The camera cage of a small quadcopter has two upright side plates that must be held down on the frame's floor, using only the two M3 screws that already fix the deck's nose. Those screws go into 4.7 mm standoffs at x ±9, y 28 from the frame's centre, and the deck lies directly on top of this part. The side plates are 2 mm thick, with inner faces at x ±14. Each has a slot with a flat seat from y 25.4 to 32.6, level with the standoffs' tops and 2.3 mm high. The frame shakes at up to 482 Hz, so the side plates must not rattle. Yearly number: 400.

To press the side plates down, the part must touch their seats before it touches the standoffs. It is a 2 mm routed plate of phenolic laminate reinforced with T300 carbon weave, laid 0/90, with a key on each side, 7 mm long, reaching x 16 so that it bears on the side plate's full thickness.

The underside has a recess round each screw hole, 5.2 mm across for the 4.7 mm standoff and 0.15 mm deep. With the keys seated, the plate therefore stands 0.15 mm clear of the standoffs. The screws bend it down through that gap, and the keys pass the force on. The clamping force is estimated at a few hundred newtons a side, to be tested: bending the plate by 0.15 mm at the screws, 5 mm from the side plates, takes about 300 N a side at a modulus of 55 GPa.

Depth is held within 0.05 mm: without the gap nothing is clamped, and a deeper one bends the plate harder at its screw holes. The body is 27.8 mm wide between the side plates, and reliefs of 1.1 mm radius beside the keys let it seat.

The part in FreeCAD (millimetres):

```python
"""Front cage plate, drawn upside down: its underside, with the recesses, is the face at z = 2. x and y are from the frame's centre."""

import math

import FreeCAD as App
import Part
from FreeCAD import Vector

M3_CLEAR = 3.2
PLATE_T = 2
RELIEF_R = 1.1  # corner reliefs of tenons and mortises
PLAY = 0.1  # at each cut edge of a tenon


def both_sides(*points):
    return [(side * x, y) for x, y in points for side in (1, -1)]


FRONT_POST = (9, 28)
CAGE_WIDTH = 28  # between the side plates' inner faces
CAGE_IN = CAGE_WIDTH / 2
CAGE_OUT = CAGE_IN + PLATE_T
KEY_Y, CAGE_PLATE_Y = (25.5, 32.5), (21.5, 36)
DRAW, DRAW_D = 0.15, 5.2  # the front cage plate stands just clear of its standoffs, so that its screws clamp the cage


def low_corner(x, y, r):
    """Three points of the arc that rounds a lower right corner."""
    d = r * (1 - math.sqrt(0.5))
    return Vector(x - r, y, 0), Vector(x - d, y + d, 0), Vector(x, y + r, 0)


def high_corner(x, y, r):
    """Three points of the arc that rounds an upper right corner."""
    d = r * (1 - math.sqrt(0.5))
    return Vector(x, y - r, 0), Vector(x - d, y - d, 0), Vector(x - r, y, 0)


def relief(x, y):
    """Three points of the half circle cut into the plate's right edge."""
    return Vector(x, y - RELIEF_R, 0), Vector(x - RELIEF_R, y, 0), Vector(x, y + RELIEF_R, 0)


# In the frame it lies under the deck's nose, turned over so that the recesses face down. The deck's nose screws bend it toward the standoffs, and its keys press the side plates on the floor
arcs = [
    low_corner(CAGE_IN - PLAY, CAGE_PLATE_Y[0], 0.5),
    relief(CAGE_IN - PLAY, KEY_Y[0] - RELIEF_R),
    low_corner(CAGE_OUT, KEY_Y[0], 0.3),
    high_corner(CAGE_OUT, KEY_Y[1], 0.3),
    relief(CAGE_IN - PLAY, KEY_Y[1] + RELIEF_R),
    high_corner(CAGE_IN - PLAY, CAGE_PLATE_Y[1], 0.5),
]
start, end = Vector(0, CAGE_PLATE_Y[0], 0), Vector(0, CAGE_PLATE_Y[1], 0)
edges = []
last = start
for a, b, c in arcs:
    edges.append(Part.LineSegment(last, a).toShape())
    edges.append(Part.Arc(a, b, c).toShape())
    last = c
edges.append(Part.LineSegment(last, end).toShape())
edges.append(Part.LineSegment(end, start).toShape())

half = Part.Face(Part.Wire(edges)).extrude(Vector(0, 0, PLATE_T))
plate = half.fuse(half.mirror(Vector(0, 0, 0), Vector(1, 0, 0))).removeSplitter()

for x, y in both_sides(FRONT_POST):
    plate = plate.cut(Part.makeCylinder(M3_CLEAR / 2, PLATE_T + 2, Vector(x, y, -1)))
    plate = plate.cut(Part.makeCylinder(DRAW_D / 2, DRAW + 1, Vector(x, y, PLATE_T - DRAW)))

result = plate
Part.show(result)
```
